A ring is wanted that locks a rubber seal into the stainless liner of a knife gate valve and carries the gate once the seal is squeezed.

Take the plane where the gate rests as zero. The liner has a 67.00 mm bore that ends on a floor 6.0 mm down; beyond it the port is 64 mm. From 0 to 4 mm down the ring is surrounded by the rubber, and only the last 2 mm of the bore is metal.

Line pressure presses the gate on with 4 kN, and a hard pull on the handwheel can add about 9 kN, mostly at the lower edge. The gate, which is 316, also slides across the face, in gritty stock of pH 5 to 9. Fitters have a mallet and a drift, and work from either end of the port. At least 55 mm must stay open. Make 1,500 a year.

The ring must hold its shape under load, slide on the 316 gate without galling and still come out by hand, so I use Nitronic 60 (UNS S21800), a stainless steel, with a light press fit. It is turned from bar, which is easier to get than tube in this steel, and passivated.

It is 67.08 mm outside, 0.08 mm tight in the bore, with a 0.5 mm lead-in to start it. Its 6 mm length puts it on the floor exactly when its face is at the gate's plane, so the mallet sets the height without measuring.

The bore is 63 mm. This leaves 0.5 mm standing into the 64 mm port all round, where a drift from the far side can knock the ring out.

The face has 335 mm² of bearing. That gives 12 MPa under line pressure and 39 MPa on average with the hard pull. The lower edge will see more, which a test must confirm. Its edges are broken by only 0.2 mm, to spare both gate and bearing area.

316 sliding on a 316 gate can gall from about 14 MPa. Line pressure comes close to that and the hard pull goes far beyond it, so a ring of 316 would be likely to score itself and the gate. Nitronic 60 on 316 galls only from about 260 MPa, over six times the average with the hard pull.

The model, in CadQuery:

```python
"""Seat retainer, of Nitronic 60 (UNS S21800), which resists galling on the 316 gate."""

import cadquery as cq

PORT_R = 32
SEAT_R = 33.5
RETAINER_R, RETAINER_L, RETAINER_EDGE = PORT_R - 0.5, 6, 0.2  # it stands into the port, where a drift can knock it out
RETAINER_FIT, RETAINER_LEAD = 0.08, 0.5  # tapped in up to the floor of its bore


def retainer_outside():
    """Half section of the retainer's outside, from the face that bears the gate over the press seat to its tip."""
    seat = SEAT_R + RETAINER_FIT / 2
    return [(seat - RETAINER_EDGE, 0), (seat, RETAINER_EDGE), (seat, RETAINER_L - RETAINER_LEAD), (seat - RETAINER_LEAD / 2, RETAINER_L)]


retainer = (
    cq.Workplane("XZ")
    .polyline([*retainer_outside(), (RETAINER_R, RETAINER_L), (RETAINER_R, RETAINER_EDGE), (RETAINER_R + RETAINER_EDGE, 0)])
    .close()
    .revolve(360, (0, 0, 0), (0, 1, 0))
)

result = retainer
```
